One rod per robot links a motor's crank to the forearm, so 300 a year. Its two pivots are 200 mm apart. Each has a flanged ball bearing of 6 x 17 x 6, with a flange of 19 x 1.2; on the flange's side its inner ring stands on a 0.5 mm shim, 10 mm across.

The rod moves in a gap of 9.4 mm between the crank's face and the forearm's plate; one bearing's shim stands on each. In the same gap a fixed-centre hub of 26 mm diameter sits on the shoulder axis. At the end of travel the line between the pivots passes 18.5 mm from the hub's centre, which is then 35.5 mm along from the crank's pivot.

The load is 700 N, in push as well as pull, when the arm is folded and the motor gives its peak. The air is dry and the bearings are shielded.

Flange and shim take 1.7 mm at each side of the gap, so 6 mm is left for the rod. I laser-cut it from 6 mm 6061 plate and bore both seats in one set-up, which fixes their 200 mm spacing and keeps them parallel. The seats are 0.01 mm under the bearing's size, for a light press.

The eyes are 21 mm across, enough to back the 19 mm flange, with 2 mm of wall round the seat. A rod of that width all along would strike the hub: 18.5 - 10.5 = 8 mm, against a hub radius of 13. So the shank narrows to 9 mm and clears the hub by 1 mm at the very end of travel. Fillets of 8 mm lead from eye to shank.

Buckling sideways is the limit for the shank: pi² x 69,000 x 162 / 200² = 2,760 N, almost four times the load. Direct stress is only 700 / 54 = 13 MPa.

CAD program (FreeCAD, mm):

```python
"""Drive rod."""

import math

import FreeCAD as App
import Part
from FreeCAD import Vector

LINK = 200  # between the two pivots
LEAD = 0.3  # lead-in chamfer
SNUG = 0.01
DRIVE_OD = 17
DRIVE_SEAT = DRIVE_OD - SNUG
ROD_T = 6
ROD_W, ROD_EYE, ROD_BLEND = 9, 10.5, 8
Z = Vector(0, 0, 1)


def drilled(solid, points, d, depth):
    for x, y in points:
        solid = solid.cut(Part.makeCylinder(d / 2, depth, Vector(x, y, 0)))
    return solid


def lead_in(solid, points, d, thickness, size=LEAD):
    for x, y in points:
        solid = solid.cut(Part.makeCone(d / 2, d / 2 + size, size, Vector(x, y, thickness - size), Z))
        solid = solid.cut(Part.makeCone(d / 2 + size, d / 2, size, Vector(x, y, 0), Z))
    return solid


def reamed(solid, points, d, thickness):
    """Through holes with a lead-in on both faces."""
    solid = drilled(solid, points, d, thickness)
    return lead_in(solid, points, d, thickness)


def eye_end(x, way):
    """The arcs round one eye, blended into the bar; way is the bar's direction along x."""
    reach = ROD_EYE + ROD_BLEND
    v = ROD_W / 2 + ROD_BLEND
    u = math.sqrt(reach**2 - v**2)
    centre = Vector(u, v, 0)
    on_bar = Vector(u, ROD_W / 2, 0)
    on_eye = centre * (ROD_EYE / reach)
    middle = centre + ((on_bar - centre) + (on_eye - centre)).normalize() * ROD_BLEND

    def at(p, side=1):
        return Vector(x + way * p.x, way * side * p.y, 0)

    return [
        Part.Arc(at(on_bar), at(middle), at(on_eye)).toShape(),
        Part.Arc(at(on_eye), at(Vector(-ROD_EYE, 0, 0)), at(on_eye, -1)).toShape(),
        Part.Arc(at(on_eye, -1), at(middle, -1), at(on_bar, -1)).toShape(),
    ], at(on_bar), at(on_bar, -1)


seat = DRIVE_SEAT

eyes = [(0, 0), (LINK, 0)]
left, left_start, left_end = eye_end(0, 1)
right, right_start, right_end = eye_end(LINK, -1)
outline = Part.Wire(
    left
    + [Part.LineSegment(left_end, right_start).toShape()]
    + right
    + [Part.LineSegment(right_end, left_start).toShape()]
)
rod = Part.Face(outline).extrude(Vector(0, 0, ROD_T))
rod = reamed(rod, eyes, seat, ROD_T)

result = rod
Part.show(result)
```
